The battery of a small quadcopter is strapped to a flat metal top plate and must not slide in hard turns or landings. Design what lies between the two. Datum: the craft's middle, x forward, on the plate's upper face.

- Pack: 60 x 28 x 17 mm, 55 g, pressing down with up to 55 N.
- Plate: x = 48 to -45, and 22 to 32 mm wide under the pack.
- Screw heads, 3.8 mm across and 2 mm high, stand on the plate at (23.7, ±9.2) and (-42.2, ±8.1). The pack must not rock on them.
- Lightening windows in the plate are to stay open: one on the centre line from x = -13.5 to -28, up to 6.8 mm wide, and three pairs within x = 3 to 17, -17 to 5 and -38 to -26, between 2 and 10 mm off centre.
- Outdoor use, -10 to 35 °C; 300 a year.

Grip and a level seat are the two needs. EPDM grips a smooth pack and stands weather and cold. At 2 mm thick the pad comes level with the screw heads, so the pack rests on rubber along its length.

The outline runs from x = 20.7 to -41, about as long as the pack, and its tail corners are cut back to pass the rear screw heads. The windows repeat those in the plate, so the rubber adds no mass over openings.

Crossed grooves, 0.3 mm wide and deep and 1.4 mm apart, run at 45 degrees to the craft. They give the pack edges to bite on whichever way it is pushed. At 300 a year I cut the pad from sheet by laser, which needs no die for an outline with seven windows. The sheet is bought with a self-adhesive back, which keeps the pad from sliding on the plate and holds it there when the pack is off.

CAD program (CadQuery, mm):

```python
"""Battery pad."""

from math import acos, sin, sqrt, tan
import cadquery as cq

PAD_T = 2
GROOVE_PITCH, GROOVE_W, GROOVE_DEEP = 1.4, 0.3, 0.3
PAD_HALF = [(21, 0, 2), (14.3, 13, 3), (9, 13.9, 10), (0, 12.7, 20), (-6, 13.6, 15), (-13.8, 15.9, 4), (-20.6, 11.2, 2), (-20.6, 7.4, 1.5), (-24.4, 7.4, 1.5),
            (-26.4, 10.5, 1.5), (-37.4, 10.5, 2), (-41.6, 4.8, 3), (-38.8, 0, 3)]
KITE_WINDOW = [(-13.5, 0, 0.8), (-18.3, 3.4, 2), (-28, 1, 0.8)]
SIDE_WINDOWS = [[(3.4, 2.9, 0.6), (16.6, 2.9, 0.6), (12.5, 8.1, 0.6)],
                [(4.6, 8.3, 0.6), (-4, 8.2, 8), (-12, 10.2, 2), (-17.4, 7.2, 1), (-10.5, 3.1, 3), (-1.8, 3.1, 2)],
                [(-26, 6.2, 0.6), (-37.2, 6.2, 0.6), (-38, 4.6, 0.8), (-33, 2, 2.5), (-26.8, 4.6, 0.8)]]


def whole(half):
    """A half outline and its mirror image about the x axis."""
    return half + [(x, -y, r) for x, y, r in reversed(half) if y]


def other_side(corners):
    return [(x, -y, r) for x, y, r in reversed(corners)]


def profile(corners):
    """The outline of straight lines whose corners (x, y, radius) are rounded."""
    arcs = []
    for before, (x, y, r), after in zip(corners[-1:] + corners[:-1], corners, corners[1:] + corners[:1]):
        corner = cq.Vector(x, y)
        back, on = (cq.Vector(*before[:2]) - corner).normalized(), (cq.Vector(*after[:2]) - corner).normalized()
        half = acos(back.dot(on)) / 2
        middle = corner + (back + on).normalized() * (r / sin(half) - r)
        arcs.append([(p.x, p.y) for p in (corner + back * (r / tan(half)), middle, corner + on * (r / tan(half)))])
    start, middle, end = arcs[0]
    outline = cq.Workplane("XY").moveTo(*start).threePointArc(middle, end)
    for start, middle, end in arcs[1:]:
        outline = outline.lineTo(*start).threePointArc(middle, end)
    return outline.close()


ROOF_WINDOWS = [whole(KITE_WINDOW), *SIDE_WINDOWS, *map(other_side, SIDE_WINDOWS)]


def pad_grooves(angle):
    """The parallel grip grooves that run at an angle to the x axis."""
    step, reach = GROOVE_PITCH * sqrt(2), 18
    lines = (
        cq.Sketch()
        .push([(k * step, 0) for k in range(-27, 15)])
        .rect(2 * reach * sqrt(2), GROOVE_W, angle=angle)
    )
    return cq.Workplane("XY", origin=(0, 0, PAD_T)).placeSketch(lines).extrude(-GROOVE_DEEP)


pad = profile(whole(PAD_HALF)).extrude(PAD_T)
for window in ROOF_WINDOWS:
    pad = pad.cut(profile(window).extrude(PAD_T))
for angle in (45, -45):
    pad = pad.cut(pad_grooves(angle))

result = pad
```
